Needed: the hub that carries a robot's forearm in its roll bearing and takes torque from the reducer behind. Datum: the reducer's output face; x forward.

- Crossed roller bearing, bore 100, inner ring 111.5 across, x −4 to 9; the front flange clamps its inner ring.
- Spacer on the reducer: face at x 2, spigot 44 up to x 9. Twelve M4 on 57, from 15°, pass into the reducer.
- Reducer case: 90 across, up to x −1; screw heads on 102 end at x −8.
- Front flange: seats at x 9, with a recess 68 across and 7 deep; twelve M5 on 82.
- The surrounding housing bore is 117.
- Torque 98 N m peak; tilting 320 N m in work, 1,250 N m in a crash.
- Bearing seat and spigots must run true.
- 300 a year.

Trueness decides the process: bearing seat and bore are turned in one chucking, from 6061-T6 bar.

The shape is a shallow cup. Its 7 mm web starts at x 2, and the rim reaches back over the reducer's case, with 1 mm round it. So the bearing reaches 4 mm back round the reducer's output, which shortens the joint by as much. The seat is 100.012 mm for a light press. Behind it a shoulder, 108 mm across, bears only on the inner ring and ends 1 mm before the screw heads.

The seat is 12.98 mm long, 0.02 mm less than the bearing's width, so the flange meets the inner ring first and clamps it. With a seat of the full 13 mm it could meet the hub first and leave the ring loose. Rings differ in width by more than 0.02 mm, so each one is measured and its hub's front face turned to suit.

A front spigot, 67.96 mm across and 4 mm high, centres the flange. The M4 heads are sunk 2 mm into it.

The M5 threads go right through the web. In a crash the worst screw sees 4 x 1,250 / (12 x 0.082) = 5.1 kN, about 60 MPa of shear in 7 mm of thread.

The model, in FreeCAD:

```python
"""Roll hub. z is the brief's x, and the reducer's output face lies at z = 118."""

import math

import FreeCAD as App
import Part
from FreeCAD import Vector

LEAD = 0.5  # lead-in of seats and spigots; other cut edges are broken 0.3, by chamfer mill, tumbler or brush, and by hand where these don't reach
PLAY = 0.04  # on the diameter of a spigot that is pushed in by hand
GRIP = {8: 0.004, 25: 0.006, 30: 0.006, 80: 0.01, 100: 0.012}  # k5, by diameter: a bearing's inner ring is pressed on its shaft
CLEAR = {3: 3.4, 4: 4.5, 5: 5.5, 6: 6.6, 8: 9, 10: 11, 12: 13.5}


def ring(z, pcd, n, start=0):
    return [Vector(pcd / 2 * math.cos(a), pcd / 2 * math.sin(a), z) for a in (math.radians(start + 360 * k / n) for k in range(n))]


def broken(points, c=LEAD):
    """A turned outline, anticlockwise in (radius, height), with its outside corners chamfered."""
    corners = [Vector(r, 0, z) for r, z in points]
    out = []
    for k, here in enumerate(corners):
        a = (corners[k - 1] - here).normalize()
        b = (corners[(k + 1) % len(corners)] - here).normalize()
        if a.cross(b).y > 0.9:
            out += [here + a * c, here + b * c]
        else:
            out.append(here)
    return out


def holes(points, d, depth, above=0):
    """Holes along z whose mouths lie at points; above is metal that may stand over the mouth."""
    return [Part.makeCylinder(d / 2, depth + above + 0.01, p - Vector(0, 0, depth)) for p in points]


# Reducer with its own output bearing
ROLL_SW_BODY_D = 90
ROLL_SW_OUT = 21  # height of the output face over the flange's seat
ROLL_SW_OUT_PCD, ROLL_SW_OUT_N, ROLL_SW_OUT_SCREW = 57, 12, 4
RECESS = 4  # height of the front spigot

CASE_FRONT = 114
ROLL_SEAT = 97


def slip(d):
    """Radius of a spigot that is pushed into a bore d; a large one has more play."""
    return (d - (PLAY if d < 95 else 2 * PLAY)) / 2


def inner_seat(bearing):
    """Radius of the seat for a bearing's inner ring."""
    return (bearing[0] + GRIP[bearing[0]]) / 2


ROLL_BEARING = (100, 125, 13)
ROLL_FACE = ROLL_SEAT + ROLL_SW_OUT
ROLL_PILOT, ROLL_BOSS, ROLL_HUB_PCD = 44, 68, 82  # the hub's bore, for the spacer's spigot; its front spigot; the circle of the M5 threads
ROLL_WEB, ROLL_CLAMP = ROLL_FACE + 2, CASE_FRONT + ROLL_BEARING[2]  # where the hub's web starts, and where the bearing ends
ROLL_FRONT = ROLL_CLAMP - 0.02  # the hub's front face, behind the inner ring's so that the flange clamps the ring; turned to suit each ring's measured width
ROLL_HUB_LINE = broken([
    (ROLL_SW_BODY_D / 2 + 1, CASE_FRONT - 3),
    (54, CASE_FRONT - 3),
    (54, CASE_FRONT),
    (inner_seat(ROLL_BEARING), CASE_FRONT),
    (inner_seat(ROLL_BEARING), ROLL_FRONT),
    (slip(ROLL_BOSS), ROLL_FRONT),
    (slip(ROLL_BOSS), ROLL_CLAMP + RECESS),
    (ROLL_PILOT / 2, ROLL_CLAMP + RECESS),
    (ROLL_PILOT / 2, ROLL_WEB),
    (ROLL_SW_BODY_D / 2 + 1, ROLL_WEB),
])
output_ring = ring(ROLL_CLAMP + 2, ROLL_SW_OUT_PCD, ROLL_SW_OUT_N, 180 / ROLL_SW_OUT_N)
ROLL_HUB_CUTS = {
    "counterbores": holes(output_ring, 7.5, 0, RECESS - 2),
    "output screws": holes(output_ring, CLEAR[ROLL_SW_OUT_SCREW], ROLL_CLAMP + 3 - ROLL_WEB),
    "flange screws": holes(ring(ROLL_FRONT, ROLL_HUB_PCD, 12), 5, ROLL_FRONT + 2 - ROLL_WEB),
}

profile = Part.Face(Part.makePolygon(ROLL_HUB_LINE + ROLL_HUB_LINE[:1]))
piece = profile.revolve(Vector(0, 0, 0), Vector(0, 0, 1), 360)
for feature in ROLL_HUB_CUTS.values():
    piece = piece.cut(feature)

result = piece.removeSplitter()
Part.show(result)
```
